Three track wheels on the left of a slope mower need a carrier outside the frame's wall. Take x outward from the wall, y rearward from the middle wheel and z up from the floor. The wheels are 140 mm across and 22 mm wide, centred at x 93, with axles at z 96 and y -318, 0 and 287. Each axle ends at x 128 in an M8 thread; a separate cheek, welded below the carrier at x 54 to 58, takes the inner ends. Four separate steel pads, 8 mm thick and 70 mm long, fill the width from wall to cheek under the carrier's top and are welded to all three, centred at y -225, -50, 115 and 230. The front wheel must move 67 mm rearward to slacken the track and 16 mm forward as it stretches. Ahead of about y -270 a sagging track's guide teeth need the space above the wheels. The rear wheel pushes up with 2,000 N. Mud and wet grass surround it, and 800 are made a year.

The load acts 93 mm from the wall, so the root carries 2,000 x 0.093 = 186 N m. A single 4 mm S235 sheet, laser-cut and folded once, gives a top that welds to the wall and an outer flange for the axle bolts. Alone it would yield at the root: the 194 mm behind the middle wheel's slot have a modulus of 194 x 4² / 6 = 517 mm³, which gives 360 MPa against 235. So the beam must not be loaded without its pads, which make the root 12 mm deep, or 70 x 12² / 6 = 1,680 mm³ each. The wheel overhangs the rear pad, and if only the two rear pads carry it, the last one takes 2,000 x 172 / 115 = 2,990 N, or 278 N m and 166 MPa, which holds. The open underside lets mud fall out.

The top lies at z 152, below the wheels' highest point at 166, so they stand up through slots. These are 36 mm wide and leave 7 mm each side of a wheel. The top stops at y -265 to clear the guide teeth, while the flange runs on to y -352 to hold the front axle.

The middle and rear bolts have 9 mm holes. The front one has a slot with end centres at y -334 and -219, which covers the 16 mm forward and more than the 67 mm rearward.

The model, in build123d:

```python
"""Track beam left. Origin on the side plate's outer face, at floor level."""

import math
from build123d import *

CLEAR = {3: 3.4, 4: 4.5, 5: 5.5, 6: 6.6, 8: 9, 10: 11, 12: 13}  # clearance holes by thread
HALF = 300
PLATE_T = 4
TRACK_X = 393
BAND_T = 14
LUG_H = 12
WHEEL_D = 140
AXLE_Z = WHEEL_D / 2 + BAND_T + LUG_H
WHEELS_Y = FRONT_Y, MID_Y, REAR_Y = (-318, 0, 287)
FORK_GAP = 70
BEAM_X, BEAM_TOP, BEAM_LOW = TRACK_X + FORK_GAP / 2 + PLATE_T, 152, 54
BEAM_FRONT, BEAM_REAR, BEAM_NOSE, BEAM_HEEL, BEAM_SLOT = -265, 272, -352, 312, 36  # the top ends clear of a sagging track's guide teeth
TENSION_SLOT = (-334, -219)


def outline(corners):
    """The face inside corners (u, v) or (u, v, radius)."""
    ends, edges = [], []
    for before, corner, after in zip(corners[-1:] + corners[:-1], corners, corners[1:] + corners[:1]):
        p, r = Vector(*corner[:2]), corner[2] if len(corner) > 2 else 0
        a, b = (Vector(*before[:2]) - p).normalized(), (Vector(*after[:2]) - p).normalized()
        half = math.radians(a.get_angle(b)) / 2
        ends.append((p + a * (r / math.tan(half)), p + b * (r / math.tan(half))))
        if r:
            edges.append(Edge.make_three_point_arc(ends[-1][0], p + (a + b).normalized() * (r / math.sin(half) - r), ends[-1][1]))
    edges += [Edge.make_line(a[1], b[0]) for a, b in zip(ends, ends[1:] + ends[:1]) if (a[1] - b[0]).length > 1e-6]
    face = Face(Wire.combine(edges)[0])
    return face if face.normal_at().Z > 0 else -face


def shifted(corners, by):
    """An open line of corners, moved square to its right; the radii stay concentric."""
    ways = [(Vector(*b[:2]) - Vector(*a[:2])).normalized() for a, b in zip(corners, corners[1:])]
    out = []
    for corner, a, b in zip(corners, ways[:1] + ways, ways + ways[-1:]):
        p = Vector(*corner[:2]) + Vector(a.Y + b.Y, -a.X - b.X) * (by / (1 + a.dot(b)))
        out.append((p.X, p.Y, max(corner[2] + math.copysign(by, a.cross(b).Z), 2) if len(corner) > 2 else 0))
    return out


def folded(corners, thickness):
    """The section of a folded sheet: corners follow one face, and the metal lies to their right."""
    return outline(corners + shifted(corners, thickness)[::-1])


def beam_face(top):
    """The outline of a beam's flange up to top, with the holes and the slot of the axle bolts."""
    with BuildSketch() as face:
        add(outline([(BEAM_FRONT, top), (BEAM_FRONT, top - 4), (BEAM_NOSE + 14, top - 16, 22), (BEAM_NOSE, AXLE_Z, 40), (BEAM_NOSE + 14, BEAM_LOW, 22),
                     (BEAM_HEEL - 12, BEAM_LOW, 22), (BEAM_HEEL, AXLE_Z, 50), (BEAM_HEEL - 16, top - 16, 22), (BEAM_REAR, top - 4), (BEAM_REAR, top)]))
        with Locations((MID_Y, AXLE_Z), (REAR_Y, AXLE_Z)):
            Circle(CLEAR[8] / 2, mode=Mode.SUBTRACT)
        with Locations((sum(TENSION_SLOT) / 2, AXLE_Z)):
            SlotCenterToCenter(TENSION_SLOT[1] - TENSION_SLOT[0], CLEAR[8], mode=Mode.SUBTRACT)
    return face.sketch


out, middle, bend = BEAM_X - HALF, TRACK_X - HALF, 2 * PLATE_T
flange = beam_face(BEAM_TOP - bend)
with BuildPart() as beam:
    with BuildSketch(Plane.XZ.offset(-BEAM_REAR)):
        add(folded([(0, BEAM_TOP), (out, BEAM_TOP, bend), (out, BEAM_TOP - bend)], PLATE_T))
    extrude(amount=BEAM_REAR - BEAM_FRONT)
    with BuildSketch(Plane.YZ.offset(out)):
        add(flange)
    extrude(amount=-PLATE_T)
    with BuildSketch(Plane.XY.offset(BEAM_TOP)):
        for y, length in ((FRONT_Y, 2 * 135), (MID_Y, 156), (REAR_Y, 2 * 118)):
            with Locations((middle, y)):
                RectangleRounded(BEAM_SLOT, length, 12)
    extrude(amount=-PLATE_T, mode=Mode.SUBTRACT)

result = beam.part
```
